Top cover of a small folding quadcopter, closed last, with no wires on it.
- Datum: aircraft centre, on the ground; x right, y nose, z up (mm).
- Lower shell: rim at z 28.5. Screws from below: 1.7 at (±19.6, −54.3), (±20.3, −17.5), (±24.2, 35.5); 2.0 on the hinge axes (±49, ±58), in 4.25 bores with a ledge at z 28; 1.4 at (±36.27, ±50.65), boss top z 27.2.
- Arms: open, they stand 30° off x, toward nose or tail; they fold 120° toward the waist and stop against the shells at both ends. Their capped roots, 11.4 wide at z 27.5 and 10 at their top, z 32.95, swing inside this cover. Detent leaves end at z 26.9 and must stay down.
- Power button: 7 across at (0, 20.2), top z 43.7; its 9 mm flange ends at z 40.2 and needs 0.4 float.
- Battery latch: barb's rear face y −62.1, top z 23.65; a thumb must reach it.
- Barometer foam: 5 × 5, top z 28.8, at (0, −4.5).
- Camera pivots: tops z 20.6 right, 20.2 left, |x| 14.5–16.8, y 60.5.
- Battery roof: top z 24.3, rear edge y −53.4.
- Nose lens: 26.8 wide, top z 31.4.
- Boards below need air. 100,000 a year.

Closing this cover should also finish holding the loose pieces, so most of its inside is posts and ribs that reach down to them. It is moulded in ABS, 0.9 mm thick and about 1 mm in the canopy, with all of these standing along the tool's opening direction.

Posts of 4.1 mm enter the hinge bores and take the 2 mm screws. Two ribs stop 0.1 mm above the camera's pivots. Small fins keep the detent leaves on their bosses, and a crossed post carries the barometer's foam.

The deck is at z 34, but the button stands higher, so a canopy rises to z 44 round it. The button's collar ends at z 40.6, which gives the 0.4 mm float. Fourteen slots, 12 × 1.3 mm, let air through the canopy.

At the tail, a notch opens the latch to the thumb. A catch on each side of it stands 0.35 mm behind the barb and overlaps it by 0.75 mm; ramps lead the barb in.

The model, in build123d:

```python
"""Upper shell."""

import math
from functools import cache
from build123d import *

WALL = 0.9  # ABS shells
ROOF_WALL = 0.6
DRAFT = 1.2
CORE_DRAFT = 0.6  # bosses, ribs and bores
SCREW = {
    1.4: dict(clear=1.6, pilot=1.1, sink=3.1, boss=3.2, head=2.7, high=1.16),
    1.7: dict(clear=1.9, pilot=1.3, sink=3.6, boss=3.8, head=3.2, high=1.41),
    2.0: dict(clear=2.2, pilot=1.55, sink=4.2, boss=4.1, head=3.8, high=1.66),
}
SMALL, MEDIUM, LARGE = SCREW.values()
PLAY, LEAD_IN = 0.1, 0.3  # a side, where one moulding seats in another; chamfers
HINGE_X, HINGE_Y = 49, 58
ARM_ANGLE = 30
FOLD = 120  # toward the waist
CORNERS = {"front right": (1, 1), "front left": (-1, 1), "rear left": (-1, -1), "rear right": (1, -1)}
TILT_Y = 60.5
TILT_Z = 18
STUB_Z = 21
SEAM_Z = 28.5
DECK_Z = 34
BELT = [(20.3, -68), (22.8, -56), (24.5, -30), (27.6, 11.5), (32.5, 16), (32.7, 38), (31.2, 60), (29.8, 68.5), (15.2, 80.4)]
DECK = [(19.7, -67.4), (22, -56), (23.7, -30), (26.8, 12), (31.5, 16.5), (31.7, 38), (30.4, 60), (29.1, 68.1), (15, 80)]
NOSE_BLENDS = (9, 5)  # radii of the last two corners
TAIL_NOTCH = [(10.8, -53.5), (11.6, -66.4), (15.8, -68)]  # for a thumb on the battery's latch
DECK_NOTCH = [(11.1, -53.2), (11.9, -65.9), (16.1, -67.4)]
CANOPY = [(-50.5, 13, 33.6), (-43, 17.3, 37.8), (-31, 20, 41.3), (-14, 21.7, 43.3), (5, 23.5, 44), (26, 25.5, 44), (45, 25, 42.6), (60, 22, 40), (70, 17, 37), (77, 11, 33.6)]  # y, half width, top
CANOPY_FOOT = 32
CANOPY_VENTS = [(3 + 2.6 * k, -29 + 1.5 * k) for k in range(4)] + [(8 + 2.6 * k, 24 - 2 * k) for k in range(3)]
CANOPY_VENT = (12, 1.3)
BODY_SCREWS = [(19.6, -54.3), (20.3, -17.5), (24.2, 35.5)]
STUB = [(-27, 12.4), (1, 9.2), (6.7, 5), (9.5, 0), (6.7, -5), (1, -9.2), (-40, -12.3)]
STUB_SCREW_U = -14.7
STUB_BOSS_Z = 27.2
PIVOT_STEP_Z = 28
STOP_BUTTRESS = [(-1.5, 7.3), (2, 6.6), (3.9, 5.6), (4.2, 4.8), (7, 4.8), (1, 9.2), (-1.5, 9.5)]
STOP_RELIEF = 1  # degrees that a stop leans away from the arm, so that it bears at its foot
BAY_HALF = 14.5
CRADLE_X = 16.8
TRUNNION = 5.2
HORN = 4.4
FLIGHT_Z = 25
FLIGHT_THICK = 0.8
BUTTON_Y = 20.2
BUTTON = 7
BUTTON_CUP = 3.5
BUTTON_FLOAT = 0.4
PLUNGER_HIGH = 17
BUTTON_TOP = FLIGHT_Z + FLIGHT_THICK + PLUNGER_HIGH + WALL
BUTTON_FLANGE_Z = BUTTON_TOP - WALL - BUTTON_CUP
BAROMETER = (0, -4.5)
FOAM = (5, 5, 3)
FOAM_POST = 4
NOSE_LENS = (26.8, 5, 3.5)
NOSE_LENS_Y = 77.4
NOSE_LENS_Z = 26.4
CASE_Z = (10.6, 21.5)
TONGUE_THICK = 1.2
BARB_Y = -62.1
LATCH_PLAY = 0.35
CATCH_X = (11.8, 15.3)
CATCH_RAMP = (3.4, 2)
ROOF_Z = 23.7
BAY_PLAY = 0.2
FORK_PLAY = 0.15  # above and below the root
ARM_Z = STUB_Z + WALL + FORK_PLAY
ARM_SEAM_Z = 27.5
ARM_TOP_Z = DECK_Z - WALL - FORK_PLAY
BEAM, CAP_LEAN = [(0, 5.7), (16, 5.7), (26, 6.6)], 0.7


def rise(angle, run=1):
    return run * math.tan(math.radians(angle))


def polar(radius, angle):
    return radius * math.cos(math.radians(angle)), radius * math.sin(math.radians(angle))


def both_sides(half):
    """A closed outline from its right half."""
    return half + [(-x, y) for x, y in reversed(half)]


def mirrored(spots):
    return [(sx * x, y) for x, y in spots for sx in (1, -1)]


def rectangle(x0, x1, y0, y1):
    return [(x0, y0), (x1, y0), (x1, y1), (x0, y1)]


def on_stub(u, v, corner=(1, 1)):
    """Where a point of a stub lies in plan."""
    c, s = polar(1, ARM_ANGLE)
    return corner[0] * (HINGE_X + u * c - v * s), corner[1] * (HINGE_Y + u * s + v * c)


def on_stubs(u):
    return [on_stub(u, 0, corner) for corner in CORNERS.values()]


def sides(outline):
    return list(zip(outline, outline[1:] + outline[:1]))


def sense(outline):
    return 1 if sum(a[0] * b[1] - a[1] * b[0] for a, b in sides(outline)) > 0 else -1


def inward(outline):
    """The normal of each side that points into the outline."""
    way = sense(outline)
    return [(way * (a[1] - b[1]) / math.dist(a, b), way * (b[0] - a[0]) / math.dist(a, b)) for a, b in sides(outline)]


def inset(outline, by):
    """The outline with its sides moved in, all alike or each by its own amount."""
    by, normals, moved = by if isinstance(by, list) else [by] * len(outline), inward(outline), []
    for k, (x, y) in enumerate(outline):
        (ax, ay), (bx, by_), a, b = normals[k - 1], normals[k], by[k - 1], by[k]
        turn = ax * by_ - ay * bx
        moved.append((x + (a * by_ - b * ay) / turn, y + (ax * b - bx * a) / turn) if abs(turn) > 0.15 else (x + (a * ax + b * bx) / 2, y + (a * ay + b * by_) / 2))
    return moved


def lofted(levels, corner=0, blends=()):
    """A solid through outlines at their heights; corner rounds all its upright edges, blends (number and radius) only some."""
    with BuildPart() as body:
        for outline, z in levels:
            with BuildSketch(Plane.XY.offset(z)) as level:
                Polygon(*outline[::sense(outline)], align=None)
                if corner:
                    fillet(level.vertices(), corner)
                for k, r in blends:
                    fillet(level.vertices().sort_by_distance(outline[k])[0], r)
        loft(ruled=True)
    return body.part


def drafted(outline, z0, z1, draft=DRAFT, corner=0):
    """A prism that has the outline at z0 and narrows toward z1; it widens if the draft is negative."""
    return lofted([(outline, z0), (inset(outline, rise(draft, abs(z1 - z0))), z1)], corner)


def sloped(low, z0, high, z1, wall, bottom, top, blends=()):
    """What lies a wall inside the sides that run from one outline to the other, between two heights."""
    leans = [((c[0] + d[0] - a[0] - b[0]) * n[0] + (c[1] + d[1] - a[1] - b[1]) * n[1]) / (2 * (z1 - z0)) for (a, b), (c, d), n in zip(sides(low), sides(high), inward(high))]
    walls = [wall * math.hypot(1, lean) for lean in leans]
    low, high = inset(low, walls), inset(high, walls)
    return lofted([([(a[0] + (b[0] - a[0]) * t, a[1] + (b[1] - a[1]) * t) for a, b in zip(low, high)], z) for z in (bottom, top) for t in [(z - z0) / (z1 - z0)]], 0, blends)


def pin(d, z0, z1, draft=CORE_DRAFT):
    """A round that is d across at z0 and narrows toward z1; it widens if the draft is negative."""
    r0, r1, base = d / 2, d / 2 - rise(draft, abs(z1 - z0)), Plane.XY.offset(min(z0, z1))
    if not draft:
        return Solid.make_cylinder(r0, abs(z1 - z0), base)
    return Solid.make_cone(*((r0, r1) if z1 > z0 else (r1, r0)), abs(z1 - z0), base)


def block(x0, x1, y0, y1, z0, z1):
    return Solid.make_box(x1 - x0, y1 - y0, z1 - z0, Plane((x0, y0, z0)))


def rib(x0, x1, y0, y1, tip, root):
    return drafted(rectangle(x0, x1, y0, y1), tip, root, -CORE_DRAFT)


def turned(profile):
    """A solid of revolution about z from a profile of radius and height."""
    with BuildPart() as body:
        with BuildSketch(Plane.XZ):
            Polygon(*profile[::sense(profile)], align=None)
        revolve(axis=Axis.Z)
    return body.part


def nose_blends(half, wall):
    """The rounded corners of an outline whose right half ends at the nose."""
    return [(k, r - wall) for n, r in enumerate(reversed(NOSE_BLENDS)) for k in (len(half) - 1 - n, len(half) + n)]


def stub_outline(corner, tuck=0):
    return inset([on_stub(u, v, corner) for u, v in STUB], tuck)


def fork_gap(corner, floor):
    """What the arm sweeps in a stub: its two ends are the stops, open and folded, which meet the arm at the floor and the cap at the roof."""
    lean = DRAFT if floor < SEAM_Z else math.degrees(math.atan2(CAP_LEAN, ARM_TOP_Z - ARM_SEAM_Z))
    half, reach = BEAM[0][1] - rise(lean, ARM_SEAM_Z - ARM_Z), 13
    along, across = polar(1, -FOLD), polar(half, -FOLD - 90)
    far = (across[0] + 19 * along[0], across[1] + 19 * along[1])
    outline = [(0, half), (reach, half), (reach, far[1]), far, across]
    return drafted([on_stub(u, v, corner) for u, v in outline], floor, floor + math.copysign(8, SEAM_Z - floor), -lean - STOP_RELIEF)


def stop_buttresses(floor):
    """They tie the open stops into the floor or the roof."""
    with BuildPart() as stops:
        for c in CORNERS.values():
            add(drafted([on_stub(u, v, c) for u, v in STOP_BUTTRESS], SEAM_Z, floor, -CORE_DRAFT))
            add(fork_gap(c, floor), mode=Mode.SUBTRACT)
    return stops.part


def lens_notch(way):
    """Half the seat of the nose lens: way is 1 in the upper shell and -1 in the lower."""
    half = NOSE_LENS[0] / 2 + PLAY
    return rib(-half, half, NOSE_LENS_Y - 0.1, NOSE_LENS_Y + 5, NOSE_LENS_Z + (NOSE_LENS[1] + 2 * PLAY) * (way > 0), SEAM_Z - way)


def canopy(wall):
    with BuildPart() as body:
        for k, (y, half, top) in enumerate(CANOPY):
            y += wall * ((k == 0) - (k == len(CANOPY) - 1))
            w, foot = half - 1.2 * wall, CANOPY_FOOT - 0.3 * wall
            high = top - 1.12 * wall - foot
            arch = [(a * w, foot + b * high) for a, b in ((1, 0), (0.86, 0.52), (0.52, 0.89))]
            with BuildSketch(Plane.XZ.offset(-y)):
                with BuildLine():
                    Spline(*arch, (0, foot + high), *[(-x, z) for x, z in reversed(arch)])
                    Line((-w, foot), (w, foot))
                make_face()
        loft()
    return body.part


@cache
def upper_body(wall=0):
    """The upper shell's outside, or the room a wall inside it."""
    rim, roof = SEAM_Z - bool(wall), DECK_Z - wall
    with BuildPart() as body:
        add(sloped(both_sides(TAIL_NOTCH + BELT), SEAM_Z, both_sides(DECK_NOTCH + DECK), DECK_Z, wall, rim, roof, nose_blends(DECK_NOTCH + DECK, wall)))
        add([sloped(stub_outline(c), SEAM_Z, stub_outline(c, rise(4 * DRAFT, DECK_Z - SEAM_Z)), DECK_Z, wall, rim, roof) for c in CORNERS.values()])
        add(canopy(wall))
    return body.part


def button_bore():
    r, low, high = BUTTON / 2 + 2 * PLAY, BUTTON_FLANGE_Z + WALL + BUTTON_FLOAT, BUTTON_TOP + 2
    return turned([(0, low), (r + LEAD_IN, low), (r, low + LEAD_IN), (r - rise(CORE_DRAFT, high - low), high), (0, high)]).moved(Location((0, BUTTON_Y)))


def battery_catch():
    """It hangs from a horn of the tail: two ramps lead the battery in, and the latch's barb catches on the face that joins them."""
    (inner, outer), (long, high) = CATCH_X, CATCH_RAMP
    face, low = BARB_Y - LATCH_PLAY, CASE_Z[1] + TONGUE_THICK + BAY_PLAY
    heel = face - long - 0.4
    with BuildPart() as catch:
        add([rib(x, x + WALL, heel, face, low, DECK_Z) for x in (inner, outer - WALL)] + [rib(inner, outer, face - WALL, face, low, DECK_Z)])
        with BuildSketch(Plane.YZ):
            Polygon((heel + long, low), (heel - long, low + 2 * high), (heel - long, low), align=None)
        extrude(amount=2 * outer, mode=Mode.SUBTRACT)
    return catch.part


@cache
def make_upper_shell():
    top = BUTTON_TOP + 2
    with BuildPart() as inside:
        for spots, d, tip in ((mirrored(BODY_SCREWS), MEDIUM["boss"], SEAM_Z), (on_stubs(0), LARGE["boss"], PIVOT_STEP_Z), (on_stubs(STUB_SCREW_U), SMALL["boss"], STUB_BOSS_Z),
                              ([(0, BUTTON_Y)], BUTTON + 2.4, BUTTON_FLANGE_Z + WALL + BUTTON_FLOAT)):
            with Locations(*spots):
                add(pin(d, tip, top, -CORE_DRAFT))
        # Fins that keep the detent fingers down
        fin = rectangle(STUB_SCREW_U - 3.4, STUB_SCREW_U + 3.4, -WALL / 2, WALL / 2)
        add([drafted([on_stub(u, v, c) for u, v in fin], STUB_BOSS_Z, top, -CORE_DRAFT) for c in CORNERS.values()])
        add(stop_buttresses(DECK_Z - WALL))
        # The battery's catches, and the skirt that shuts the tail and keeps the battery roof down
        add([battery_catch(), battery_catch().mirror(Plane.YZ)])
        add(rib(-CATCH_X[1], CATCH_X[1], TAIL_NOTCH[0][1] + PLAY, TAIL_NOTCH[0][1] + PLAY + WALL, ROOF_Z + ROOF_WALL, top))
        # Post that carries the barometer's foam
        with Locations(BAROMETER), PolarLocations(0, 2, angular_range=180):
            add(rib(-FOAM_POST / 2, FOAM_POST / 2, -WALL / 2, WALL / 2, FLIGHT_Z + FLIGHT_THICK + FOAM[2], top))
        # Keepers of the camera's pivots
        for sx, tip in ((1, TILT_Z + TRUNNION / 2 + PLAY), (-1, TILT_Z + HORN / 2 + PLAY)):
            add(rib(*sorted((sx * (BAY_HALF + 0.4), sx * (CRADLE_X - 0.4))), TILT_Y - 1.9, TILT_Y + 1.9, tip, top))
        # Tabs that set the rim on the lower shell's
        (x0, y0), (x1, y1) = BELT[2:4]
        for y in (-25, -8, 7):
            x = x0 + (x1 - x0) * (y - y0) / (y1 - y0) - WALL - 0.35
            for sx in (1, -1):
                add(rib(*sorted((sx * (x - 1.4), sx * x)), y - WALL / 2, y + WALL / 2, SEAM_Z - 1.5, top))
                add(rib(*sorted((sx * (x - 1), sx * (x + 2))), y - WALL / 2, y + WALL / 2, SEAM_Z + 0.1, top))
        add(upper_body(WALL / 2).fuse(block(-60, 60, -70, 80, 0, SEAM_Z)), mode=Mode.INTERSECT)
    with BuildPart() as shell:
        add(upper_body())
        add(upper_body(WALL), mode=Mode.SUBTRACT)
        add([fork_gap(c, DECK_Z - WALL) for c in CORNERS.values()] + [lens_notch(1)], mode=Mode.SUBTRACT)
        add(inside.part)
        add(button_bore(), mode=Mode.SUBTRACT)
        with BuildSketch(Plane.XY.offset(DECK_Z)):
            with Locations(*mirrored(CANOPY_VENTS)):
                SlotOverall(*CANOPY_VENT, rotation=90)
        extrude(amount=top - DECK_Z, mode=Mode.SUBTRACT)
        for spots, screw in ((mirrored(BODY_SCREWS), MEDIUM), (on_stubs(0), LARGE), (on_stubs(STUB_SCREW_U), SMALL)):
            with Locations(*spots):
                add(pin(screw["pilot"] + 0.06, STUB_BOSS_Z, DECK_Z - WALL), mode=Mode.SUBTRACT)
    return shell.part


result = make_upper_shell()
```
